- Job: face the inner side of a massage chair's padded shoulder wing, whose wooden board would otherwise show.
- Board outline, as depth, height and corner radius in mm: (153, 664, 92), (460, 680, 96), (445, 984, 415), (325, 1183, 84), (143, 969, 298). The board itself is 0.3 mm smaller all round.
- The wing's outer cover ends 1.5 mm outside that outline.
- A steel bracket lies flat against the board, from depth 322 to 370 and height 715 to 885. It must touch the wood.
- The root of a shoulder air cell, 280 mm long, is sewn to this part.
- Guests' shoulders and sleeves rub against it.
- Left and right wings are mirror images; 400 pieces a year in all.

The part is flat, gets rubbed and has to hold a seam, so I make it of 1.5 mm leather, glued to the board. A steel-rule die cuts outline and window in one stroke. With the hide turned over, the same die cuts the other hand.

I grow the outline by 1.5 mm, so its edge ends flush with the outer cover and hides the board.

The window is 56 × 174 mm with 3 mm corners. It leaves 2 mm round the bracket at the front and at both ends, and 6 mm at the rear. Without it the bracket would clamp on leather, which creeps, and its screws would work loose.

CAD program (build123d, mm):

```python
"""Wing lining."""

import math
from build123d import *

LEATHER = 1.5
WING_POST_U = (740, 860)
BOLSTER_N = 322
WING = [(153, 664, 92), (460, 680, 96), (445, 984, 415), (325, 1183, 84), (143, 969, 298)]
WING_SCREW_N = 356
Z = Vector(0, 0, 1)


def outline(corners, grow=0):
    """A flat face through corners (x, y, radius), grown all round."""
    if sum(a[0] * b[1] - a[1] * b[0] for a, b in zip(corners, corners[1:] + corners[:1])) < 0:
        corners = corners[::-1]
    points = [Vector(c[0], c[1]) for c in corners]
    edges, ends = [], []
    for k, corner in enumerate(corners):
        into, out = (points[k] - points[k - 1]).normalized(), (points[(k + 1) % len(points)] - points[k]).normalized()
        turn = math.atan2(into.cross(out).Z, into.dot(out))
        tip = points[k] + (into + out).cross(Z) * (grow / (1 + into.dot(out)))
        radius = corner[2] + grow * math.copysign(1, turn) if corner[2:] else 0
        reach = radius * abs(math.tan(turn / 2))
        ends.append((tip - into * reach, tip + out * reach))
        if radius:
            edges.append(Edge.make_tangent_arc(ends[-1][0], into, ends[-1][1]))
    edges += [Edge.make_line(a[1], b[0]) for a, b in zip(ends, ends[1:] + ends[:1])]
    return Face(Wire(edges))


def oblong(x0, x1, y0, y1, *radius):
    return [(x0, y0, *radius), (x1, y0, *radius), (x1, y1, *radius), (x0, y1, *radius)]


def flat(corners, thick, holes=(), windows=(), grow=0):
    """A piece cut from sheet, with holes (x, y, d)."""
    with BuildPart() as part:
        with BuildSketch():
            add(outline(corners, grow))
            for window in windows:
                add(outline(window), mode=Mode.SUBTRACT)
            for x, y, d in holes:
                with Locations((x, y)):
                    Circle(d / 2, mode=Mode.SUBTRACT)
        extrude(amount=thick)
    return part.part


bracket = oblong(BOLSTER_N - 6, WING_SCREW_N + 16, WING_POST_U[0] - 27, WING_POST_U[1] + 27, 3)

result = flat(WING, LEATHER, windows=[bracket], grow=LEATHER)
```
